At the end of a toothed-belt drive, a pair of these holds the M12 axle of the return wheel, 109.6 mm above the flat top of a 150 mm wide steel tube with corners of 10 mm radius, and in line with the tube's middle. The wheel is 131 mm across its flanges, and its sleeve sets the cheeks' inner faces 21 mm to either side of the belt's middle; the belt pulls the axle level toward the drive with up to 2.1 kN for the pair. A fitter must be able to shift the axle 8 mm each way along the belt to tension it, working from the drive's side, and then lock it; 160 cheeks are needed a year.

Each cheek takes 1.05 kN, and the belt must be tensioned without a separate slide. I cut it from 12 mm S235 plate by laser and weld it on the tube.

The axle runs in a slot 13 mm wide with 16 mm between its end centres, which gives the 8 mm each way. An M6 screw in the edge toward the drive pushes the axle away from the drive, against the pull; the axle's nut then clamps it. The 12 mm thickness comes from this thread: it leaves 3 mm on each side. The edge is upright where the screw enters, 34 mm from the axle, so about 19 mm of thread lies ahead of the slot.

The foot is 124 mm long and leaves 13 mm at each end of the tube's top: 3 mm flat, then the rounded corner. A 4 mm weld across each end fits, since it runs only 1 mm onto the rounding, which has dropped 0.05 mm there. In the plate at the foot, 1,050 N x 110 mm gives only 4 MPa. Above, the plate tapers, since the moment fades toward the axle.

The model, in FreeCAD:

```python
"""Idler cheek. A screw in its edge pushes the idler's axle along the slot and tensions the belt; the axle's nut then clamps it.
Drawn about the axle at mid-slot: Y points up, the drive lies toward -X, and the tube's top is at Y = -109.6."""

import math
import FreeCAD as App
import Part
from FreeCAD import Vector

X = Vector(1, 0, 0)


def rect(w, h):
    return {"type": "rect", "w": w, "h": h}


FRAME_H = 2850
GUIDE_25 = (23, 22, 6, 11, 9, 48, 84, 40, 35, 35)
RAIL_PAD = rect(40, 12)
TRUCK_PAD = rect(50, 10)
SKIM = 2
RAIL_Z = FRAME_H + RAIL_PAD["h"] - SKIM
BLOCK_Z = RAIL_Z + GUIDE_25[7]
BRIDGE_Z = BLOCK_Z + TRUCK_PAD["h"] - SKIM
BELT_PITCH = 8
X_TEETH = 48
X_TIP = round(BELT_PITCH * X_TEETH / math.tau - 0.7, 1)
SEAT_T = 12
DRIVE_Z = BRIDGE_Z + 100 + SEAT_T - X_TIP
IDLER_T = 12
AXLE_HOLE = 13
BELT_TAKE_UP = 8
JACK_FACE = 34


def slot(travel, d, length):
    """A slot's cutter along X, centred on the origin, rising from Z = 0."""
    c, r = travel / 2, d / 2
    wire = Part.Wire([
        Part.LineSegment(Vector(-c, -r, 0), Vector(c, -r, 0)).toShape(),
        Part.Arc(Vector(c, -r, 0), Vector(c + r, 0, 0), Vector(c, r, 0)).toShape(),
        Part.LineSegment(Vector(c, r, 0), Vector(-c, r, 0)).toShape(),
        Part.Arc(Vector(-c, r, 0), Vector(-c - r, 0, 0), Vector(-c, -r, 0)).toShape(),
    ])
    return Part.Face(wire).extrude(Vector(0, 0, length))


foot = FRAME_H - DRIVE_Z
corners = [(-62, foot), (62, foot), (30, 35), (-JACK_FACE, 35), (-JACK_FACE, -20)]
points = [Vector(x, y, 0) for x, y in corners]
p = Part.Face(Part.makePolygon(points + points[:1])).extrude(Vector(0, 0, IDLER_T))

# the two upright edges at the top
top_corners = [e for e in p.Edges
               if abs(e.CenterOfMass.y - 35) < 0.01 and abs(e.CenterOfMass.z - IDLER_T / 2) < 0.01]
p = p.makeFillet(22, top_corners)

p = p.cut(slot(2 * BELT_TAKE_UP, AXLE_HOLE, IDLER_T))
p = p.cut(Part.makeCylinder(6 / 2, JACK_FACE, Vector(-JACK_FACE, 0, IDLER_T / 2), X))      # M6

result = p
Part.show(result)
```
